- This is the earthed outer body of a 7 kV feedthrough on a vacuum pump. It seals to the pump's port, holds the insulator and receives the cable plug.
- All heights run outward from the port's sealing face.
- Port: CF16, 34 mm across, with six M4 threads on a 27 mm circle. The copper gasket is 21.25 x 16.2 x 2 mm, in a 21.4 mm recess, and is bitten by a knife edge 18.3 mm across.
- Insulator: 9 mm ceramic on the axis, ending at 40.5 mm. It comes brazed into a Kovar sleeve of 0.5 mm wall, 12 mm across from 1.2 to 13 mm and 10.1 mm across from there to 16.5 mm. The sleeve enters from the vacuum side and must join leak-tight.
- Plug: its earthed shell needs a 19 mm barrel of 16 mm bore, with a latch groove inside it, 17 mm across, from 35 to 37 mm.
- 1 bar outside, ultra-high vacuum inside, bakes to 450 °C.
- 500 a year.

Three interfaces meet in this part: a copper seal, a thin Kovar sleeve and a plug. All are round, so it is turned from 304L, which welds cleanly, bears the bake and is harder than the copper its knife edge must bite. Six 4.4 mm holes are then drilled for the port's screws.

The sleeve slides into a 12.1 mm bore until its shoulder meets a ledge at 13 mm. The ledge's 11 mm opening lets the narrow end through and sets the ceramic's depth without a gauge.

A 0.5 mm sleeve can't be welded well to a solid flange, which would draw the heat away. A groove 1.6 mm wide therefore leaves a lip 0.5 mm thick around the bore, flush with the sleeve's end. Two equal edges melt together.

The barrel ends at 41 mm, 0.5 mm beyond the ceramic, and so shields its tip from knocks. Around the latch groove the wall is (19 - 17)/2 = 1 mm, which the plug's sizes dictate.

The part in build123d (millimetres):

```python
"""Feedthrough shell."""

from math import radians, tan
from types import SimpleNamespace
from build123d import *

EDGE = 0.4  # chamfer on turned rims
SEAT_PLAY = 0.1
CF16 = SimpleNamespace(d=34, t=7.5, bore=16, holes=6, hole=4.4, circle=27, recess=21.4, knife=18.3, gasket=(16.2, 21.25))
KNIFE_DEPTH, KNIFE_FLOOR, KNIFE_FLANK, KNIFE_SLOPE = 0.65, 1.2, 0.3, tan(radians(20))
KNIFE_LAND = 0.65  # the knife's flank ends in a flat as wide as the tool, sunk clear of the gasket
BARREL_D, BARREL_BORE, BARREL_L = 19, 16, 41
LATCH_D, LATCH_FROM, LATCH_W = 17, 35, 2  # groove for the plug's latch
COLLAR_TO = 12.5
SLEEVE_D = 12
SLEEVE_WALL = 0.5
SLEEVE_STEP = COLLAR_TO + SLEEVE_WALL
LEDGE_BORE, LEDGE_TO = 11, SLEEVE_STEP + 1  # stops the sleeve in the shell
LIP_D, RELIEF_W, RELIEF_DEPTH = SLEEVE_D + SEAT_PLAY + 2 * SLEEVE_WALL, 1.6, 4  # a groove leaves a weld lip as thin as the sleeve
ON_BASE = (Align.CENTER, Align.CENTER, Align.MIN)


def turned(profile):
    """The solid that a closed profile of (radius, z) sweeps about z."""
    with BuildPart() as piece:
        with BuildSketch(Plane.XZ):
            Polygon(*profile, align=None)
        revolve(axis=Axis.Z)
    return piece.part


def knife_edge(cf):
    """Floor, tip, flank, land and mouth of a CF recess; the flange lies above z = 0."""
    tip, wall = cf.knife / 2, cf.recess / 2
    root = KNIFE_DEPTH + (wall - KNIFE_LAND - tip) * KNIFE_SLOPE
    land = [(wall, root)] if root > KNIFE_FLOOR else [(wall - KNIFE_LAND, KNIFE_FLOOR), (wall, KNIFE_FLOOR)]
    return [(tip - KNIFE_FLANK, KNIFE_FLOOR), (tip, KNIFE_DEPTH), (wall - KNIFE_LAND, root), *land, (wall, 0)]


def flange_rim(cf):
    return [(cf.d / 2 - EDGE, 0), (cf.d / 2, EDGE), (cf.d / 2, cf.t - EDGE), (cf.d / 2 - EDGE, cf.t)]


def bolt_circle(cf):
    """The holes straddle the y axis."""
    return PolarLocations(cf.circle / 2, cf.holes, 90 + 180 / cf.holes)


barrel, bore, seat = BARREL_D / 2, BARREL_BORE / 2, (SLEEVE_D + SEAT_PLAY) / 2
mouth = [(barrel, CF16.t), (barrel, BARREL_L - EDGE), (barrel - EDGE, BARREL_L), (bore, BARREL_L)]
ledge = [(bore, LEDGE_TO), (LEDGE_BORE / 2, LEDGE_TO), (LEDGE_BORE / 2, SLEEVE_STEP), (seat, SLEEVE_STEP)]
with BuildPart() as shell:
    add(turned(knife_edge(CF16) + flange_rim(CF16) + mouth + ledge + [(seat, KNIFE_FLOOR)]))
    with BuildSketch():
        Circle(LIP_D / 2 + RELIEF_W)
        Circle(LIP_D / 2, mode=Mode.SUBTRACT)
    extrude(amount=RELIEF_DEPTH, mode=Mode.SUBTRACT)
    with Locations((0, 0, LATCH_FROM)):
        Cylinder(LATCH_D / 2, LATCH_W, align=ON_BASE, mode=Mode.SUBTRACT)
    with bolt_circle(CF16):
        Hole(CF16.hole / 2)

result = shell.part
```
